Last link of a robot arm: it carries the tool and is driven by a torque sensor. Heights are from the tool face, at 0.

- Tool: ISO 9409-1-50-4-M6, so four M6 on a 50 mm circle, a 31.5 mm recess, and a hole for the tool's 6 mm pin on the same circle, midway between two screws.
- Sensor: a disc 68 mm across, from 48 to 59 mm, with eight radial M4 threads at 54. A 4 mm dowel stands 4 mm out of its rim at 56, midway between two threads and 45° clockwise from the tool's pin, seen from above. It enters from above.
- The arm's housing turns above 61 mm.
- Two half-rings, 77.5 mm inside and 82 mm outside, hide the screws between 48.2 and 60.4 mm. Each has one M2 screw in its middle, at 54 and 90° from the tool's pin.
- A power converter, 25 × 25 × 10 mm, goes inside. Its M8 × 1 socket faces sideways at 34, on the pin's side.

Torque up to 50 Nm, payload 6 kg, dust and splashes. 40 a year.

It is a cup: the tool bolts to its floor, the sensor sits in its mouth and the converter lies between. I turn it from 6061, mill and drill the holes, and paint it.

The mouth is bored 68 mm, down to a shoulder at 48 mm that seats the sensor. Outside it is 77.5 mm for the half-rings, so the wall is 4.75 mm. That takes eight M4 countersinks with their heads below the surface. At 50 Nm each screw sees 50/(8 × 0.034) = 184 N. A slot open to the top lets the dowel slide in.

Below the shoulder the bore is 60 mm, room for converter and leads. The floor is 17 mm thick, and 11 mm over the recess. The M6 threads are 13 mm deep and blind, so nothing leaks in past the tool's screws.

The outside narrows from 82 to 70 mm at the tool face. A 13 mm flat gives the socket a square seat.

The part in build123d (millimetres):

```python
"""Tool flange. z points to the arm, and z = 0 lies 61 mm above the tool face, where the arm's housing begins."""

import math
from functools import cache
from types import SimpleNamespace as Sizes
from build123d import *

LEAD = 0.5  # lead-in chamfer
CLEAR = {2: 2.4, 2.5: 2.9, 3: 3.4, 4: 4.5, 5: 5.5, 6: 6.6, 8: 9}
SUNK_HEAD = 2.24  # ISO 10642: head over thread diameter
BEARINGS = {6804: (20, 23.8, 32, 7), 6805: (25, 28.8, 37, 7), 3205: (25, 33.6, 52, 20.6)}  # bore, inner ring, outside, width
BOARD_T = 1.6
HAND = 121
RING_T = 2
RING_PLAY = 0.25
NECK_GAP = 1
NECK_SCREWS = 8
NECK_DOWEL = (45, -5)
NECK_SLOT = (4.1, 7.2)
STACK = 26
WINDING = 4
CASE_WALL_T = 11
SHIELD_T = 9
BRAKE_T = 13
ENCODER_T = 4
HEAD_T = 0.7
HEAD_GAP = 0.5
PILLARS = (30, 10)
READER_FOOT = (5, 6)
GENERATOR_W = 9
SHAFT_NOSE = 3
MEGA_FIT = Sizes(kind="Mega-Fit", amps=23, mouth=24.5, pegs=[(7.3, 3)], cores={"plus": (0, 9.7), "minus": (0, 4)})
JST_VH = Sizes(kind="VH", amps=10, mouth=20, pegs=[], cores={"plus": (2, 4.5), "minus": (-2, 4.5)})
LARGE = Sizes(name="Large", bearing_w=15, gear_end=45, ball=6805, bore=19, seal_d=21, clip_d=22.9, wave_free=2.2, tube=(15, 12),
              brake_d=60, brake_pcd=52, pillar_r=35, board_d=86, board_bore=16, lead_d=2.2, trunk_d=3, trunk_amps=20,
              power=MEGA_FIT, power_at={"tube": (-8, 18), "branch": (-2.5, 29)}, lane_r=2.6, throat=9, clamp_d=16)
SMALL = Sizes(name="Small", bearing_w=13, gear_end=37, ball=6804, bore=14.5, seal_d=16, clip_d=18, wave_free=1.9, tube=(12, 9),
              brake_d=48, brake_pcd=41, pillar_r=28, board_d=70, board_bore=13, lead_d=1.8, trunk_d=2.2, trunk_amps=8,
              power=JST_VH, power_at={"tube": (-7, 14), "branch": (-5.5, 23.5)}, lane_r=2.1, throat=7.5, clamp_d=14)
for f in (LARGE, SMALL):
    f.wall_back = f.gear_end + CASE_WALL_T
    f.case_end = f.wall_back + STACK + 2 * WINDING + 2
    f.shield_end = f.case_end + SHIELD_T
    f.reader_z = f.shield_end + BRAKE_T + READER_FOOT[1]
    f.ring_z = f.reader_z - HEAD_T - HEAD_GAP - ENCODER_T, f.reader_z + BOARD_T + HEAD_T + HEAD_GAP
    f.board_z = f.shield_end + PILLARS[0]
    f.board_top = f.board_z + BOARD_T
    f.cap_z = f.board_top + PILLARS[1]
    f.tube_end, f.tube_end_d = f.ring_z[1] + ENCODER_T, f.tube[0] - 1
    f.journal_d, _, f.ball_d, f.ball_w = BEARINGS[f.ball]
    f.hub_d, f.rotor_seat_d = f.journal_d - 1, f.journal_d + 3
    f.clip_z = f.gear_end - GENERATOR_W
    f.hub_seats = (f.clip_z - SHAFT_NOSE, f.gear_end + 1), (f.shield_end, f.ring_z[0] + ENCODER_T)
SIZE_17 = Sizes(size=17, name="Small", frame=SMALL, ring_w=13, neck_screw=4, bearing=(44, 76), main_pcd=70, main_screw=(3, 20), case_d=64, spline=(60, 7, 54), spline_screw=(3, 12), cup_d=43,
                boss=(29, 14, 22), flex_screw=(4, 12), stator=(50, 31), motor_nm=0.6, brake_nm=0.6, sensor=(68, 56, 41, 8), hub_pcd=32, hub_screw=(3, 12), way_r=35, rated=45, peak=50, grams=(70, 22, 55, 230, 60))


def coupling(drive, d):
    """The sizes of a neck that takes the torque sensor of this drive, under a ring d across."""
    neck_d = d - 2 * (RING_T + RING_PLAY)
    return Sizes(d=d, w=drive.ring_w, neck_d=neck_d, bore=drive.sensor[0], screw=drive.neck_screw, screw_l=14 if neck_d - drive.sensor[0] > 10 else 10, screw_z=-(drive.ring_w + NECK_GAP) / 2)


RING_90 = coupling(SIZE_17, 90)
RING_82 = coupling(SIZE_17, 82)
TOOL = Sizes(name="Hand", drive=SIZE_17, mouth=RING_82, belly=(47, 60), neck=RING_90, branch=(49, 60), seam=(100, 15), crown=(-6, 151, 34, 12))
DOWEL_D = 6
TOOL_L, TOOL_D, TOOL_FLOOR, TOOL_SOCKET_Z = HAND - TOOL.branch[1], 70, 14, -27
TOOL_PCD, TOOL_PILOT_D, TOOL_PILOT_H = 50, 31.5, 6  # ISO 9409-1-50-4-M6
TOOL_ROOM_Z = TOOL_FLOOR + 3 - TOOL_L
CUT = Mode.SUBTRACT
UNDER = (Align.CENTER, Align.CENTER, Align.MAX)
X, Y, Z = Vector(1, 0, 0), Vector(0, 1, 0), Vector(0, 0, 1)


def sin(degrees):
    return math.sin(math.radians(degrees))


def cos(degrees):
    return math.cos(math.radians(degrees))


def facing(point, way):
    """A place whose z points along way."""
    return Plane(point, z_dir=way).location


def polar(r, angles, z=0, way=Z):
    return [facing((r * cos(a), r * sin(a), z), way) for a in angles]


def bolt_circle(pcd, count, z=0, way=Z, start=0):
    return polar(pcd / 2, [start + 360 * k / count for k in range(count)], z, way)


def radial(r, z, count, start=0):
    return [Rot(0, 0, start + 360 * k / count) * facing((r, 0, z), X) for k in range(count)]


def chamfered(profile):
    """The corners of a profile; a third number is the chamfer of that corner."""
    points = []
    for k, corner in enumerate(profile):
        here = Vector(corner[:2])
        beside = (Vector(profile[k - 1][:2]), Vector(profile[(k + 1) % len(profile)][:2]))
        points += [here + (p - here).normalized() * corner[2] for p in beside] if len(corner) > 2 else [here]
    return [(p.X, p.Y) for p in points]


def outline(points, plane=Plane.XY):
    return plane * Face(Wire.make_polygon([(*p, 0) for p in points]))


def turned(profile, at=Location(), mode=Mode.ADD):
    """Revolves (r, z) corners about the z of a place."""
    add(at * Solid.revolve(outline(chamfered(profile), Plane.XZ), 360, Axis.Z), mode=mode)


def holes(places, d, depth, above=0):
    """Holes into the work from places on its face."""
    with Locations(*[at * Pos(0, 0, above) for at in places]):
        Cylinder(d / 2, depth + above, align=UNDER, mode=CUT)


def sunk_holes(places, screw, depth, above=1):
    """Clearance holes with the countersink of ISO 10642."""
    head, hole = SUNK_HEAD * screw / 2, CLEAR[screw] / 2
    tool = Solid.revolve(outline([(0, -depth), (hole, -depth), (hole, hole - head), (head + above, above), (0, above)], Plane.XZ), 360, Axis.Z)
    add([at * tool for at in places], mode=CUT)


def neck_screws(c, d):
    return radial(d / 2, c.screw_z, NECK_SCREWS, 180 / NECK_SCREWS)


def neck_heads(c):
    return neck_screws(c, c.neck_d - 1)


def ring_screws(c):
    return radial(c.d / 2 - 0.1, c.screw_z, 2)


def drill_neck(c, at):
    wall = (c.d - c.bore) / 2 + 1
    sunk_holes([at * p for p in neck_heads(c)], c.screw, wall)
    holes([at * p for p in ring_screws(c)], 2, wall)
    with Locations(at * Rot(0, 0, NECK_DOWEL[0]) * Pos(c.neck_d / 2 - wall / 2, 0, 0)):
        Box(wall + 4, *NECK_SLOT, align=UNDER, mode=CUT)


TOOL_HOLES, TOOL_PIN = bolt_circle(TOOL_PCD, 4, -TOOL_L, -Z, 45), facing((0, TOOL_PCD / 2, -TOOL_L), -Z)
TOOL_SOCKET = facing((0, 36, TOOL_SOCKET_Z), Y)


def tool_flange_profile():
    """Its face is ISO 9409-1-50-4-M6."""
    c, room = RING_82, RING_82.bore / 2 - 4
    return [(0, TOOL_PILOT_H - TOOL_L), (TOOL_PILOT_D / 2, TOOL_PILOT_H - TOOL_L), (TOOL_PILOT_D / 2, -TOOL_L, LEAD), (TOOL_D / 2, -TOOL_L, 1), (TOOL_D / 2, -42), (TOOL_D / 2 + 1.5, -32), (c.d / 2, -c.w - 4), (c.d / 2, -c.w),
            (c.neck_d / 2, -c.w), (c.neck_d / 2, -NECK_GAP), (c.bore / 2, -NECK_GAP, LEAD), (c.bore / 2, -c.w), (room, -c.w), (room, TOOL_ROOM_Z), (0, TOOL_ROOM_Z)]


@cache
def make_tool_flange():
    with BuildPart() as flange:
        turned(tool_flange_profile())
        drill_neck(RING_82, Location())
        holes(TOOL_HOLES, 6, TOOL_FLOOR - 1)
        holes([TOOL_PIN], DOWEL_D, 10)
        holes([TOOL_SOCKET], 13, 0, above=6)
        holes([TOOL_SOCKET], 8, 8)
    return flange.part


result = make_tool_flange()
```
